- A toy aircraft holds its height by air pressure. This part keeps draughts and light off the pressure sensor, while slow pressure changes must still reach it.
- The sensor stands 1.0 mm above a circuit board, with its port on top. A second board lies parallel, 3.0 mm above the first.
- From the sensor's centre, a plug block begins 2.7 mm to one side.
- No load beyond its own squeeze, which must not lift the upper board off its plugs.
- Needed: 100,000 a year, placed by hand.

Air has to pass slowly and light must not, so the material is black open-cell foam, die cut from sheet. Its underside is self-adhesive at the rim only: that holds the pad to the lower board around the sensor, and leaves the port free to breathe.

The pad is 3 mm thick and just fills the gap between the boards. Only the sensor squeezes it, from 3 to 2 mm, so the foam lies close over the port while the rest hardly pushes on the upper board.

It measures 5 x 6 mm. The 5 mm side leaves 0.2 mm to the plug block. The corners have a 0.8 mm radius. It is the same end for end, which suits placing by hand.

The part in build123d (millimetres):

```python
"""Sensor foam."""

from build123d import *

HEADER_H = 1
RECEPTACLE_H = 2
STACK = HEADER_H + RECEPTACLE_H  # gap between the boards
SENSOR_FOAM = (5, 6, STACK)
FOAM_CORNER = 0.8

with BuildPart() as pad:
    with BuildSketch():
        RectangleRounded(*SENSOR_FOAM[:2], FOAM_CORNER)
    extrude(amount=SENSOR_FOAM[2])

result = pad.part
```
